- Closes one end of a motor's lamination stack, is welded to it, and centres the bracket bolted against it.
- Datum: the shaft axis. The stack is a cross 176 mm high and wide, with arms 110 mm wide, on a 175 mm circle.
- Bracket: a spigot of 157.97 mm, 2 mm high, with a small radius at its root. An O-ring in the bracket's face seals between diameters 160 and 165.6.
- Four M10 bolts pass at (±79, ±45), each pulling 12.5 kN.
- Two 6 mm pins are pressed in at (45, −79) and (−45, 79); they align the sheets.
- End turns 139 mm across stand through the middle.
- The spigot must run true to the stator's bore.
- 3,000 a year, two to a motor.

Sheet steel S235 welds readily to the stack, and 3,000 plates a year don't pay for a large stamping die, so the plate is laser cut and its fitted holes are reamed.

It is 2.5 mm thick. The 2 mm spigot therefore stops 0.5 mm short of the laminations, and the bracket seats on its face. The opening is 158 mm, with 0.5 mm chamfers at both mouths. They lead the spigot in, clear its root radius, and let either side face outward. The register gets its final cut after welding, clocked from the stator's bore, because welding can move it.

The outline lies 0.5 mm inside the stack, so small cutting errors don't overhang. At its narrowest it still reaches diameter 174, beyond the O-ring. Bolt holes are 11 mm for easy passage; pin holes are 5.97 mm for a press fit.

The model, in build123d:

```python
"""Core end plate."""

import math
from build123d import *

CAST_R = 4
LEAD_IN = 0.5
CLEARANCE = {2.5: 2.9, 3: 3.4, 4: 4.5, 5: 5.5, 10: 11}
BODY = 176
LOBE = 110
LOBE_R = 7.5
WAIST_D = 175
TIE_BOLTS = [(x * 79, y * 45) for x, y in ((1, 1), (-1, 1), (-1, -1), (1, -1))]
STACK_PINS = [(y, x) for x, y in TIE_BOLTS[1::2]]
PIN_SEAT_D = 5.97
REGISTER_D = 158
END_PLATE_T, SEAM_DEPTH = 2.5, 0.5
TIE_M = 10


def body_outline(z=0, grow=0, top=LOBE):
    """The stack's outline at height z, offset outward by grow, or inward if that is negative; top is the width of the upper arm."""
    half, waist = BODY / 2 + grow, WAIST_D / 2 + grow
    with BuildSketch(Plane.XY.offset(z)) as outline:
        RectangleRounded(2 * half, LOBE + 2 * grow, LOBE_R + grow)
        for side, width in ((1, top), (-1, LOBE)):
            with Locations((0, side * half / 2)):
                RectangleRounded(width + 2 * grow, half, LOBE_R + grow)
        Circle(waist)
        fillet([v for v in outline.vertices() if abs(math.hypot(v.X, v.Y) - waist) < 1e-3], CAST_R - grow)
    return outline.sketch


with BuildPart() as plate:
    with BuildSketch():
        add(body_outline(grow=-SEAM_DEPTH))
        for places, d in (([(0, 0)], REGISTER_D), (TIE_BOLTS, CLEARANCE[TIE_M]), (STACK_PINS, PIN_SEAT_D)):
            with Locations(*places):
                Circle(d / 2, mode=Mode.SUBTRACT)
    extrude(amount=END_PLATE_T)
    mouths = plate.edges().filter_by(GeomType.CIRCLE).filter_by(lambda edge: abs(edge.radius - REGISTER_D / 2) < 1e-3)
    chamfer(mouths, LEAD_IN)  # leads the bracket's spigot in, and clears the radius at its root

result = plate.part
```
